A two-pole plug-in breaker swings into our meter box: its heel hooks in at the bottom, then its clips go onto two stabs above. Design the piece that the heel hooks under.

Datum: the line through its two M4 fixing screws, at x ±12.7 mm on the box's back. It lies on an insulating sheet that is 57 mm wide and reaches from 17 mm above that line to 42 mm below; stay on it. The breaker needs two lips, centred at x ±12.7 mm and up to 13 mm wide, that lean upward at 50° and are 10 mm long. They start 31 mm below the line, on a face 11.5 mm in front of the sheet.

The load is the breaker's weight and the hand that swings it in; prove it by test. Outdoor box, covered. 20,000 a year.

Both lips can come out of the plate itself, so this is one stamping: 1.5 mm galvanised steel, 53 mm wide, made in a progressive die. In steel a thin lanced lip is about three times as stiff as in aluminium, which helps as the breaker is levered in.

The upper part lies flat and takes the two screws through 4.5 mm holes. Below them the plate steps forward by 10 mm, which brings its front face to the 11.5 mm the heel needs. The lips, 13 x 10 mm, are lanced from the raised part and bent up to 50°. The openings they leave are 12.4 mm apart, with 7.3 mm of metal outside each.

The plate runs from 14 mm above the screws to 38 mm below, so the insulating sheet shows all round. Its corners are rounded by 3 mm. The fit of the heel and the strength of the lips are still to be tried with a breaker.

The model, in OpenSCAD:

```openscad
// Bracket, lying on its back: y points up the box and z to its front.
// The origin is midway between the screws, on the insulating sheet.

$fn = 96;

SHEET = 1.5;  // also the inside radius of the step's bends; the lips' roots are drawn sharp
BEND = 2 * SHEET;
CLEAR_4 = 4.5;
STAB_X = 25.4 / 2;
BRACKET_W = 53;
BRACKET_UP = 14;
BRACKET_DOWN = 38;
STEP_FROM = 8;
STEP_TO = 12.5;
STEP_H = 10;
HOOK_W = 13;
HOOK_L = 10;
HOOK_ROOT = 31;
HOOK_RISE = 50;
SIDES = [-1, 1];
eps = 0.01;

high = STEP_H + SHEET / 2;

function arc(centre, r, from, to, steps = 24) =
    [for (i = [0 : steps])
        let (a = from + (to - from) * i / steps)
        centre + r * [cos(a), sin(a)]];

// Extrudes a profile drawn in y and z, its width centred along x.
module across(width) {
    rotate([90, 0, 90])
        linear_extrude(height = width, center = true)
            children();
}

// Side view of the stepped sheet, a little longer than the bracket.
module step_profile() {
    turn = atan2(STEP_H, STEP_TO - STEP_FROM);
    setback = (SHEET + SHEET / 2) * tan(turn / 2);
    lower = [-STEP_FROM + setback, BEND];
    upper = [-STEP_TO - setback, STEP_H + SHEET - BEND];

    polygon(concat(
        [[BRACKET_UP + eps, 0]],
        arc(lower, BEND, -90, -90 - turn),
        arc(upper, SHEET, 90 - turn, 90),
        [[-BRACKET_DOWN - eps, STEP_H],
         [-BRACKET_DOWN - eps, STEP_H + SHEET]],
        arc(upper, BEND, 90, 90 - turn),
        arc(lower, SHEET, -90 - turn, -90),
        [[BRACKET_UP + eps, SHEET]]
    ));
}

// Top view, with rounded corners.
module outline() {
    hull()
        for (s = SIDES, y = [-BRACKET_DOWN + BEND, BRACKET_UP - BEND])
            translate([s * (BRACKET_W / 2 - BEND), y])
                circle(r = BEND);
}

module strip() {
    intersection() {
        across(BRACKET_W + 2 * eps) step_profile();
        translate([0, 0, -eps])
            linear_extrude(height = STEP_H + SHEET + 2 * eps)
                outline();
    }
}

module hook() {
    across(HOOK_W) {
        circle(d = SHEET);
        rotate(HOOK_RISE)
            translate([0, -SHEET / 2])
                square([HOOK_L, SHEET]);
    }
}

module bracket() {
    difference() {
        strip();
        for (s = SIDES) {
            translate([s * STAB_X, -HOOK_ROOT, high])
                across(HOOK_W)
                    translate([0, -SHEET / 2 - eps])
                        square([HOOK_L, SHEET + 2 * eps]);
            translate([s * STAB_X, 0, -eps])
                cylinder(d = CLEAR_4, h = SHEET + 2 * eps);
        }
    }
    // hooks for the breaker's heel
    for (s = SIDES)
        translate([s * STAB_X, -HOOK_ROOT, high])
            hook();
}

bracket();
```
